- Sliding jaw of a two-jaw air gripper; it carries the user's finger and moves 2.5 mm outward to open. 3,000 a year.
- Datum: gripper centre on the guide's floor; X outward, Z up, jaw closed, sizes in mm.
- Guide: channel 7.12 wide, ending at X 25. Three grooves a side at Z 1.4, 3.6 and 5.8, about 1.44 wide at the mouth, flanks 15°, reaching Y ±5.35.
- Drive: a hook with a wing 5.2 wide and 2.6 thick, slanted 40° from Z. Its back would meet the floor at X 11.1. Behind it are a neck 2.6 wide and a groove 2.6 across for the jaw's lip. The hook is 5.4 high, rises 2.98, and enters from above.
- Top plate: underside at Z 8.7, out to X 7; its screws reach Z 9.4. Fingers must pass over them.
- Finger: M2.5 screws at X 10.75 and 18.75, with 4 mm sleeves.
- Loads: 82 N along X at 50 above the jaw; 500 N upward; 360 N square to the slant from the hook. Greased.

The slot for the hook decides the material. It is 5.4 mm wide in a 7 mm core, so its walls are only 0.8 mm thick and could distort in a quench. I buy wear steel at 450 HB, mill it square, and wire-cut ribs and slot in the hard state. The slot's two working faces are ground.

Three ribs a side, 1.7 mm high, run the full 21.45 mm. The finger's moment, 82 × 56 = 4.6 N·m, then presses the flanks with about 6 MPa at the peak.

The lip behind the wing is about 2.4 mm thick, and the wing has 0.025 mm of play on each face. Chamfers at the slot's mouth lead the hook in.

The inner end steps down to Z 8.5 and passes 0.2 mm under the plate. The finger face stands at Z 9.7, 0.3 mm above the plate's screws. Open, the jaw ends at X 24.25, still inside the guide.

The model, in build123d:

```python
"""Base jaw. The right jaw; the origin lies on the guide's floor, in the middle of the gripper."""

import math
from build123d import *

edge_break = 0.2
lead_in = 0.3
jaw_width = 7
rib_count, rib_first, rib_pitch = 3, 1.4, 2.2
rib_root, rib_height, rib_angle = 1.4, 1.7, 15
jaw_step, jaw_outer = 7.75, 21.75
jaw_inner = 0.3
jaw_top = 9.7
jaw_bottom, jaw_low, rib_lead, rib_break = 0.15, 8.5, 0.6, 0.1
finger_first, finger_pitch = 10.75, 8
finger_seat, finger_seat_depth = 4, 2  # 4 H7 for the fingers' centring sleeves
finger_core, finger_core_depth = 3.8, 2.6  # room under the reamer
finger_thread, finger_drill = 6, 6.8  # M2.5
wedge_angle = 40
wedge_width = 5.2
wedge_neck = 2.6
wing_foot = 11.1  # where the wing's back would meet the floor
wing, lip = 2.6, 2.4  # square to the slant; slot and grooves admit the grinding wheel
wing_play, loose_play, neck_play = 0.025, 0.1, 0.2  # a side
PITCH = {2: 0.4, 2.5: 0.45, 3: 0.5}  # ISO metric coarse
point_angle = 140
slant = math.radians(wedge_angle)
slot_width, slot_neck = wedge_width + 2 * loose_play, wedge_neck + 2 * neck_play
rib_heights = [rib_first + k * rib_pitch for k in range(rib_count)]
fingers = [(finger_first, 0), (finger_first + finger_pitch, 0)]


def point_length(d):
    return d / 2 / math.tan(math.radians(point_angle / 2))


def hole(*steps, mouth=0, point=False):
    """A hole down from the origin: steps of (diameter, depth), a chamfer at the mouth, and the drill's point."""
    first, (last, depth) = steps[0][0], steps[-1]
    outline, level = [(0, 0), (first / 2 + mouth, 0)], mouth
    for d, deep in steps:
        outline += [(d / 2, -level), (d / 2, -deep)]
        level = deep
    outline.append((0, -depth - point * point_length(last)))
    with BuildPart() as tool:
        with BuildSketch(Plane.XZ):
            Polygon(*dict.fromkeys(outline), align=None)
        revolve(axis=Axis.Z)
    return tool.part


def tapped(d, thread, drill, mouth=edge_break):
    return hole((d, thread), (d - PITCH[d], drill), mouth=mouth, point=True)


def guide_outline(side, flank, tip, bottom, top):
    """Corners (y, height) of the ribbed section, with so much play at the sides, flanks and tips."""
    lean = math.radians(rib_angle)
    root, crest = jaw_width / 2 + side, jaw_width / 2 + rib_height + tip
    half = lambda y: rib_root / 2 + flank / math.cos(lean) - (y - jaw_width / 2) * math.tan(lean)
    right = [(root, bottom)]
    for z in rib_heights:
        right += [(root, z - half(root)), (crest, z - half(crest)), (crest, z + half(crest)), (root, z + half(root))]
    right.append((root, top))
    return right + [(-y, z) for y, z in reversed(right)]


def slanted(depth, z):
    """Point (x, height) on the slanted face that lies so deep under the wing's back."""
    return (wing_foot - depth / math.cos(slant) - z * math.tan(slant), z)


def band(outer, inner, low=-1, high=jaw_top + 1):
    return [slanted(inner, low), slanted(outer, low), slanted(outer, high), slanted(inner, high)]


def slot_mouths():
    """Outlines (x from, x to, width) of the T-slot's and its neck's mouths, at the foot of their chamfers."""
    hook = slanted(wing + wing_play, jaw_low - lead_in)[0]
    return [(hook, slanted(-wing_play, jaw_low)[0], slot_width), (jaw_inner - 1, hook + 1, slot_neck)]


with BuildPart() as jaw:
    with BuildSketch(Plane.YZ.offset(jaw_inner)):
        Polygon(*guide_outline(0, 0, 0, jaw_bottom, jaw_top), align=None)
    extrude(amount=jaw_outer - jaw_inner)

    # Lead-in on flanks, core and the tips of the ribs
    chamfer(jaw.edges().group_by(Axis.X)[0], lead_in)
    crest = jaw_width / 2 + rib_height
    with BuildSketch():
        Polygon((jaw_inner, crest - rib_lead), (jaw_inner + rib_lead, crest), (jaw_inner, crest), align=None)
        mirror(about=Plane.XZ)
    extrude(amount=jaw_top, mode=Mode.SUBTRACT)

    # Step that passes under the top plate
    with Locations((jaw_step, 0, jaw_low)):
        Box(jaw_step, 2 * jaw_width, jaw_top, align=(Align.MAX, Align.CENTER, Align.MIN), mode=Mode.SUBTRACT)
    chamfer(jaw.edges().group_by(Axis.Z)[-1], edge_break)

    # Broken edges where the flanks end
    chamfer([edge for edge in jaw.edges().group_by(Axis.X)[-1] if jaw_width / 2 + 0.1 < abs(edge.center().Y) < crest - 0.1], rib_break)

    # Slanted T-slot: room for the wing, the neck and the wedge's roof
    for outer, inner, across in ((-wing_play, wing + wing_play, slot_width), (0, wing + lip + 1, slot_neck), (wing + lip, wing_foot, slot_width)):
        with BuildSketch(Plane.XZ):
            Polygon(*band(outer, inner), align=None)
        extrude(amount=across / 2, both=True, mode=Mode.SUBTRACT)

    # Chamfers that lead the wing and the neck in from above
    for start, end, across in slot_mouths():
        with BuildPart(mode=Mode.SUBTRACT) as mouth:
            with Locations(((start + end) / 2, 0, jaw_low)):
                Box(end - start + 2 * lead_in, across + 2 * lead_in, 2 * lead_in)
            chamfer(mouth.edges().group_by(Axis.Z)[0], lead_in)

    # Finger holes
    with Locations(*[(x, y, jaw_top) for x, y in fingers]):
        add(hole((finger_seat, finger_seat_depth), (finger_core, finger_core_depth), mouth=edge_break), mode=Mode.SUBTRACT)
        add(tapped(2.5, finger_thread, finger_drill, mouth=0), mode=Mode.SUBTRACT)

result = jaw.part
```
